Seven of these form the deck of a pallet for four stacked radiators, 1,105 kg in all. Measured from the board's middle:

- Two bearers, 90 mm wide, lie below at 530 mm either side.
- Cross boards, 170 mm wide, are nailed on top at 315 and 555 mm either side. They carry the radiators. The forks lift under the inner ones.
- On the journey, parts of the load stick out to 720 mm and must not be the first thing to hit a wall. That is with all the radiators' covers shut. Four of them, at the end without bolt holes, can hang open on one bolt each and then reach 761 mm.
- At one end each board has room for two M12 × 45 bolts with nuts, taken from the open covers. Washers are 37 mm across and 3 mm thick above, and 2.5 mm thick below; the nut is 14.4 mm high. Above the deck there are 170 mm free at this end.
- 10,500 a year, for one trip.

Forks and bearers both lie under cross boards, so this board is mostly squeezed and hardly bent. Plain plywood, sawn to 74 mm wide, is enough.

The stored bolts set the thickness. Of 45 mm, washers and nut use 19.9 mm, so a 25 mm board lets the nut grip its full thread. The bolt heads then stand 10.5 mm above the deck, inside the free 170 mm, which also lets the bolts be drawn out.

I make the board 1,460 mm long. Each end reaches 730 mm and meets a wall before the load does, but only with the covers shut: an open one hangs 31 mm past the board. All covers must be bolted shut before the pallet travels.

Two 13 mm holes are drilled at 662 and 702 mm. The first washer clears the outer cross board's edge, at 640 mm, by 3.5 mm. The two washers clear each other by 3 mm, and the last one stays on the wood.

The part in build123d (millimetres):

```python
"""Deck board."""

from build123d import *

CENTRES = 1200  # between the headers
COVER_HOLE = 13
BOARD_T = 25
DECK_W = 74
DECK_L = CENTRES + 260
STOW_YS = (CENTRES + 62, CENTRES + 102)  # holes that keep the bolts of the open covers
ON = (Align.CENTER, Align.CENTER, Align.MIN)


def plank(length, width, thickness):
    with BuildPart() as wood:
        Box(length, width, thickness, align=ON)
    return wood.part


with BuildPart() as board:
    add(plank(DECK_L, DECK_W, BOARD_T))
    with Locations(*((y - CENTRES / 2, 0) for y in STOW_YS)):
        Hole(COVER_HOLE / 2)

result = board.part
```
